One pin forms the first axis of a universal joint on a rehabilitation device and passes up to 610 N from a fork to the block between its ears. From the joint's centre the ears run from 14 to 19.5 mm on each side, with 12.08 mm holes in which the pin turns. The plastic block is 27.7 mm wide, has an 11.94 mm bore and must turn with the pin. A second pin, 5.95 mm thick, crosses the block at the centre, square to this one and roughly in line with the load, and has to pass through. The joint is wiped down and splashed, and 60 pins are used a year.

Two stub pins would leave the middle free for the crossing pin, but each would hang in plastic alone. A single pin through both ears stays straight, and the crossing pin then locks it in place.

It is 12 mm in diameter, 0.06 mm tight in the block and free in the ears. The 36 mm length keeps both ends 1.5 mm inside the ears. A 6.2 mm hole at the middle clears the crossing pin, so the block's own bore guides that one.

The hole is the weakest section. If the whole load acted there, 305 N × 16 mm on about 46 mm³ would give 105 MPa, which stainless 303 takes; it also turns well and resists cleaning. A slot 2 mm wide in one end lies in line with the hole, so a screwdriver can turn the hole into place. Both ends are chamfered for pressing in.

CAD program (FreeCAD, mm):

```python
"""Cross pin."""

import FreeCAD as App
import Part
from FreeCAD import Vector

KING_D = 6
CROSS_PIN_D = 12
CROSS_PIN_L = 36
PIN_SLOT = (2, 1)  # in line with the crossing pin's hole, to turn this pin by


def half_section(*points):
    """A turned piece's section from its (radius, z) corners."""
    corners = [Vector(r, 0, z) for r, z in points]
    return Part.Face(Part.makePolygon(corners + corners[:1]))


def cross_hole(d, z, length=60):
    return Part.makeCylinder(d / 2, length, Vector(0, -length / 2, z), Vector(0, 1, 0))


KING_HOLE = KING_D + 0.2


def stepped(*steps):
    """Section of a turned piece from its (diameter, start, end) steps, with both ends chamfered."""
    points = [(d / 2, z) for d, *ends in steps for z in ends]
    (r0, z0), (r1, z1) = points[0], points[-1]
    return [(0, z0), (r0 - 0.4, z0), (r0, z0 + 0.4), *points[1:-1], (r1, z1 - 0.4), (r1 - 0.4, z1), (0, z1)]


CROSS_SECTION = stepped((CROSS_PIN_D, -CROSS_PIN_L / 2, CROSS_PIN_L / 2))

pin = half_section(*CROSS_SECTION).revolve(Vector(0, 0, 0), Vector(0, 0, 1), 360)
pin = pin.cut(cross_hole(KING_HOLE, 0))

# The slot's cutter runs 1 mm past the pin on both sides and above
slot = Part.makeBox(
    PIN_SLOT[0],
    CROSS_PIN_D + 2,
    PIN_SLOT[1] + 1,
    Vector(-PIN_SLOT[0] / 2, -CROSS_PIN_D / 2 - 1, CROSS_PIN_L / 2 - PIN_SLOT[1]),
)
pin = pin.cut(slot)

result = pin
Part.show(result)
```
